- 200 a year, for a pipetting arm that travels sideways over a laboratory deck. This panel closes the lower rear corner of the arm's right flank, with its underside and rear.
- Datum: x outward from the flank's face, y to the rear, z up from the bench. The arm's middle is at x -99, where a mirrored panel meets this one.
- Behind it lies a 10 mm plastic guide plate, face at x 0, y 196 to 512, z 420 to 538, with M3 threads at (y 503, z 519), (464, 436) and (318, 436).
- Windows end at y 291.7 in front, and fill y 292 to 484.7 above z 458.3. A cover begins at z 528.
- Liquid lines run down inside the rear, as far back as y 516.5. Inward of x -69 and above z 466, a bearing plate with shaft ends reaches back to y 517. A cable chain stands behind it from y 527.
- Tip blocks pass inward of x -71. Raised, their tops stand at z 424, between this panel and the mirrored one.
- Touched only by hand; wiped with disinfectant.

Three faces must be closed round one corner, and the load is only a hand. A single 1.5 mm sheet of aluminium 5052-H32, laser-cut, folded twice and powder coated, does it without seams on the flank.

The flat face is an L: a strip under the window up to z 458, and a column behind it up to z 527.7. That leaves seams of 0.3 to 0.6 mm to its neighbours.

The bottom flange reaches 56 mm inward, 15 mm short of the tip blocks. The rear flange reaches x -98, so it stops 1 mm before the arm's middle and can't collide with its mirrored partner. It occupies y 518.5 to 520: 1.5 mm behind the bearing plate, 2 mm behind the liquid lines and 7 mm before the chain. Where the two flanges would meet, the corner is left open so that both can be folded. Three 3.4 mm holes match the guide plate.

The underside lies at z 416.5, 1.5 mm lower than its neighbours'. Level with them, at z 418, the panel wouldn't seat on the guide plate: the bottom bend, with its inside radius of 1.5 mm, would only meet the flat face at z 421, and the plate's square lower edge, at x 0 and z 420, would run 0.3 mm into it. With the lower underside the flat face begins at z 419.5, 0.5 mm below that edge. The price is a visible step of 1.5 mm under the arm, at the window's end.

CAD program (CadQuery, mm):

```python
"""Right arm skirt."""

import cadquery as cq

CLEAR = {2.5: 2.9, 3: 3.4, 4: 4.5, 5: 5.5, 6: 6.6, 8: 9}
SEAM = 0.3
SHEET = 1.5
ARM_HALF = 99
ARM_Z = (418, 685)
ARM_REAR = 520
SLOT_HALF = 35
WINDOW_Y = (208, 292, 485)
WINDOW_Z = (458, 519)
SKIRT_TOP = 528
SKIRT_SCREWS = ((503, 519), (464, 436), (318, 436))
SKIRT_DROP = 1.5  # the underside lies so much below its neighbours', and the bottom bend clears the guide plate's square edge


def folded(plane, origin, start, corner, end, width):
    """A strip whose outer face runs up x = SHEET from start to corner and on to x = end, bent at an inside radius of one thickness, and drawn out along the plane's normal."""
    way = 1 if start > corner else -1  # from the corner back towards the start
    bend = 2 * SHEET
    return (
        cq.Workplane(plane, origin=origin)
        .moveTo(SHEET, start)
        .lineTo(SHEET, corner + way * bend)
        .tangentArcPoint((SHEET - bend, corner), relative=False)
        .lineTo(end, corner)
        .lineTo(end, corner + way * SHEET)
        .lineTo(SHEET - bend, corner + way * SHEET)
        .tangentArcPoint((0, corner + way * bend), relative=False)
        .lineTo(0, start)
        .close()
        .extrude(width)
    )


low, front, bend = ARM_Z[0] - SKIRT_DROP, WINDOW_Y[1] + SEAM, 2 * SHEET
top = SKIRT_TOP - SEAM

plate = (
    cq.Workplane("YZ")
    .polyline([
        (front, low + bend), (ARM_REAR - 6, low + bend), (ARM_REAR - 6, low + 6), (ARM_REAR - bend, low + 6),
        (ARM_REAR - bend, top), (WINDOW_Y[2] + SEAM, top), (WINDOW_Y[2] + SEAM, WINDOW_Z[0]), (front, WINDOW_Z[0]),
    ])
    .close()
    .pushPoints(SKIRT_SCREWS)
    .circle(CLEAR[3] / 2)
    .extrude(SHEET)
)
bottom = folded("XZ", (0, ARM_REAR - 6, 0), low + 6, low, -(ARM_HALF - SLOT_HALF - 8), ARM_REAR - 6 - front)
rear = folded("XY", (0, 0, low + 6), ARM_REAR - 6, ARM_REAR, -(ARM_HALF - 1), top - low - 6)

result = plate.union(bottom).union(rear)
```
